A child's exoskeleton carries its battery and controller behind the back frame. Design the open case; a separate lid closes it. Heights are from the hip axis, depths from the frame clamps' rear face.

- Four M4 screws into the clamps: ±14 mm, at 65 and 195 mm.
- Battery 132 × 70 × 38 mm, 710 g, centred at 76 mm, on foam squeezed to 3.5 mm. A bar with screws at 34 and 118 mm holds it.
- Controller board 124 × 76 mm, centred at 163 mm, 11 mm deep, with holes 115 × 67 mm apart.
- Stop button on top, 28 mm deep, for a 16 mm hole; it is struck with the palm.
- Left wall: switch, 12.9 × 19.2 mm. Right wall: socket, 8 mm. Both 28 mm deep, at 196 mm.
- A 16 mm grommet in each side, for a 2 mm wall, 35 mm deep, at 144 mm.
- Wiped with disinfectant. 60 a year.

Sixty cases a year do not pay for a mould, so I have it laser-sintered in PA12, then sanded and painted for wiping. Sintering also lets posts, tray and bosses grow from the floor in one piece.

The case is 152 mm wide, 208 mm high and 46 mm deep, with 2 mm walls and corners of 16 mm. The board stands above the battery, so the depth follows the battery alone.

A tray wall, 18 mm high with 0.3 mm of clearance, keeps the battery from shifting. Two posts, above and below it, end level with its back, so the bar presses it onto the foam. Four thinner posts carry the board.

The top wall is 3.5 mm thick round the stop button, because a palm's blow lands there. Six bosses take the lid's screws, and a rib ties each middle one to the side wall. All small screws cut their own thread in 2.3 mm holes.

The model, in build123d:

```python
"""Back case. From the middle of the hip axis x points to the child's left, y back and z up; the clamps' rear face lies at y = 174."""

import math
from build123d import *

CLEAR = {2: 2.4, 2.5: 2.9, 3: 3.4, 4: 4.5, 5: 5.5, 6: 6.6}
PILOT = 2.3  # for a 2.9 tapping screw in nylon
BRACKET_Z = (65, 195)
CASE_W, CASE_Y, CASE_Z, CASE_WALL, CASE_R = 152, (174, 220, 228), (20, 228), 2, 16
CASE_SCREWS = [(x, z) for x in (-14, 14) for z in BRACKET_Z]
CASE_LID_SCREWS = [(x, z) for x in (-68.5, 68.5) for z in (30.5, 124, 217.5)]
BATTERY, BATTERY_Z, BATTERY_BAR = (132, 70, 38), 76, (34, 118)  # 14 cells 18650
MAIN_BOARD_AT = (185, 163)
MAIN_BOARD_HOLES = [(x, y) for x in (-57.5, 57.5) for y in (-33.5, 33.5)]
STOP_AT, STOP_WALL, SWITCH_AT, JACK_AT = (0, 202), 3.5, (202, 196), (202, 196)
CASE_PORT = (209, 144)
CUT = Mode.SUBTRACT
WAY = {"X": Vector(1, 0, 0), "Y": Vector(0, 1, 0), "Z": Vector(0, 0, 1)}


def polar(r, angle, at=(0, 0)):
    return at[0] + r * math.cos(math.radians(angle)), at[1] + r * math.sin(math.radians(angle))


def outline(*corners, bevel=False):
    """A face through corners (u, v), or (u, v, radius); with bevel the third number is a chamfer."""
    turns = []
    for before, corner, after in zip(corners[-1:] + corners[:-1], corners, corners[1:] + corners[:1]):
        at, size = Vector(corner[:2]), sum(corner[2:])
        a, b = (Vector(before[:2]) - at).normalized(), (Vector(after[:2]) - at).normalized()
        half = math.radians(a.get_angle(b)) / 2
        leg = size if bevel or not size else size / math.tan(half)
        turns.append((at + a * leg, at + (a + b).normalized() * (size / math.sin(half) - size) if size else at, at + b * leg, size))
    edges = []
    for (start, middle, end, size), following in zip(turns, turns[1:] + turns[:1]):
        if size:
            edges.append(Edge.make_line(start, end) if bevel else Edge.make_three_point_arc(start, middle, end))
        if (following[0] - end).length > 1e-6:
            edges.append(Edge.make_line(end, following[0]))
    face = Face(Wire(edges))
    return face if face.normal_at().Z > 0 else -face


def rect(u0, u1, v0, v1, r=0):
    return outline((u0, v0, r), (u1, v0, r), (u1, v1, r), (u0, v1, r))


def circle(d, at=(0, 0)):
    return Face(Wire.make_circle(d / 2, Plane(Vector(at))))


def tangent(a, b):
    """Heading, start and end of the line from one circle (u, v, r) to the next; r is negative where the way turns right."""
    heading = math.degrees(math.atan2(b[1] - a[1], b[0] - a[0]) - math.asin((b[2] - a[2]) / math.dist(a[:2], b[:2])))
    return heading, polar(a[2], heading - 90, a), polar(b[2], heading - 90, b)


def route(*circles):
    """A path from the first point round the circles to the last: its start, its heading and its steps (length, turn)."""
    lines = [tangent(a, b) for a, b in zip(circles, circles[1:])]
    steps = [(math.dist(*lines[0][1:]), 0)]
    for before, after, (_, _, r) in zip(lines, lines[1:], circles[1:]):
        turn = math.copysign((after[0] - before[0]) * math.copysign(1, r) % 360, r)
        steps += [arc(abs(r), turn), (math.dist(*after[1:]), 0)]
    return lines[0][1], lines[0][0], steps


def arc(r, turn):
    return r * abs(math.radians(turn)), turn


def along(path, far, out=0):
    """The point so far along a path and so far to its right, and the heading there."""
    at, heading, steps = path
    for k, (size, turn) in enumerate(steps):
        share = far / size if k == len(steps) - 1 else min(far / size, 1)
        chord = 2 * size / math.radians(turn) * math.sin(math.radians(turn * share / 2)) if turn else size * share
        at, heading, far = polar(chord, heading + turn * share / 2, at), heading + turn * share, far - size * share
    return polar(out, heading - 90, at), heading


def path_edges(path, out=0):
    edges, far = [], 0
    for size, turn in path[2]:
        start, middle, end = (along(path, far + size * share, out)[0] for share in (0, 0.5, 1))
        edges.append(Edge.make_three_point_arc(start, middle, end) if turn else Edge.make_line(start, end))
        far += size
    return edges


def around(*circles):
    """The face inside a string laid anticlockwise round the circles."""
    _, start, end = tangent(circles[-1], circles[0])
    middle = ((start[0] + end[0]) / 2, (start[1] + end[1]) / 2, 0)
    return Face(Wire(path_edges(route(middle, *circles, middle)))).clean()


def slot(a, b, width):
    return around((*a, width / 2), (*b, width / 2))


def across(axis, at):
    """The sketch plane at a coordinate: u and v are y, z across X; x, z across Y; x, y across Z."""
    return {"X": Plane.YZ.offset(at), "Y": Plane.XZ.offset(-at), "Z": Plane.XY.offset(at)}[axis]


def pad(sketch, start, end, axis="Z", mode=Mode.ADD):
    """Extrudes a sketch, or several, between two coordinates."""
    faces = [face for part in (sketch if isinstance(sketch, list) else [sketch]) for face in part.faces()]
    extrude([across(axis, min(start, end)) * face for face in faces], amount=abs(end - start), dir=WAY[axis], mode=mode)


def pocket(sketch, start, end, axis="Z"):
    pad(sketch, start, end, axis, CUT)


def holes(points, d, mouth, end, axis="Z", sink=0, below=()):
    """Holes from the coordinate mouth to end; sink is the diameter of a 90 degree countersink, below the profile past the end."""
    depth = abs(end - mouth)
    top = [(sink / 2, 0), (d / 2, (sink - d) / 2)] if sink else [(d / 2, 0)]
    profile = [(0, 0), *top, (d / 2, depth), *([(r, depth + z) for r, z in below] or [(0, depth)])]
    tool = Solid.revolve(Plane.XZ * outline(*profile), 360, Axis.Z)
    add([Plane(across(axis, mouth).from_local_coords(p), z_dir=WAY[axis] * (end - mouth)) * tool for p in points], mode=CUT)


def tub(sketch, rim, floor, wall, edge, axis="Z"):
    """A shell that is open at rim and closed at floor, with the floor's edge rounded."""
    way = WAY[axis] * math.copysign(1, floor - rim)
    for inset, mode in ((0, Mode.ADD), (wall, CUT)):
        face = Face(sketch.outer_wire().offset_2d(-inset)) if inset else sketch
        body = Solid.extrude(across(axis, rim) * face, way * (abs(floor - rim) - inset))
        add(body.fillet(edge - inset, body.faces().sort_by(Axis((0, 0, 0), way))[-1].edges()), mode=mode)


def case_outline():
    return rect(-CASE_W / 2, CASE_W / 2, *CASE_Z, CASE_R)


BATTERY_Y = CASE_Y[0] + CASE_WALL + 3.5

(front, seam, _), floor = CASE_Y, CASE_Y[0] + CASE_WALL
board = [(x, MAIN_BOARD_AT[1] + z) for x, z in MAIN_BOARD_HOLES]
bar = [(0, z) for z in BATTERY_BAR]
with BuildPart() as case:
    tub(case_outline(), seam, front, CASE_WALL, 5, "Y")
    pad([slot(*[(side * x, CASE_LID_SCREWS[1][1]) for x in (CASE_LID_SCREWS[-1][0], CASE_W / 2 - 1.2)], 2) for side in (1, -1)], front + 4, seam, "Y")
    pad([circle(9, at) for at in CASE_LID_SCREWS], floor, seam, "Y")
    pad([circle(7, at) for at in board], floor, MAIN_BOARD_AT[0], "Y")
    pad([circle(9, at) for at in bar], floor, BATTERY_Y + BATTERY[2], "Y")
    pad(rect(CASE_R - CASE_W / 2, CASE_W / 2 - CASE_R, CASE_Z[1] - STOP_WALL, CASE_Z[1] - 1), front + 4, seam, "Y")  # takes a palm's blow on the stop button
    low, high = BATTERY_Z - BATTERY[1] / 2 - 0.3, BATTERY_Z + BATTERY[1] / 2 + 0.3
    pad(rect(-BATTERY[0] / 2 - 2.1, BATTERY[0] / 2 + 2.1, low - 1.8, high + 1.8) - rect(-BATTERY[0] / 2 - 0.3, BATTERY[0] / 2 + 0.3, low, high), floor, floor + 18, "Y")  # the battery's tray
    holes(CASE_SCREWS, CLEAR[4], floor, front, "Y")
    holes(CASE_LID_SCREWS, PILOT, seam, seam - 12, "Y")
    holes(bar, PILOT, BATTERY_Y + BATTERY[2], BATTERY_Y + BATTERY[2] - 12, "Y")
    holes(board, PILOT, MAIN_BOARD_AT[0], floor - 0.5, "Y")
    holes([STOP_AT], 16.2, CASE_Z[1], CASE_Z[1] - STOP_WALL)
    pocket(rect(SWITCH_AT[0] - 6.45, SWITCH_AT[0] + 6.45, SWITCH_AT[1] - 9.6, SWITCH_AT[1] + 9.6), CASE_W / 2 - CASE_WALL, CASE_W / 2, "X")
    holes([JACK_AT], 8.2, -CASE_W / 2, CASE_WALL - CASE_W / 2, "X")
    for side in (1, -1):
        holes([CASE_PORT], 16, side * CASE_W / 2, side * (CASE_W / 2 - CASE_WALL), "X")

result = case.part
```
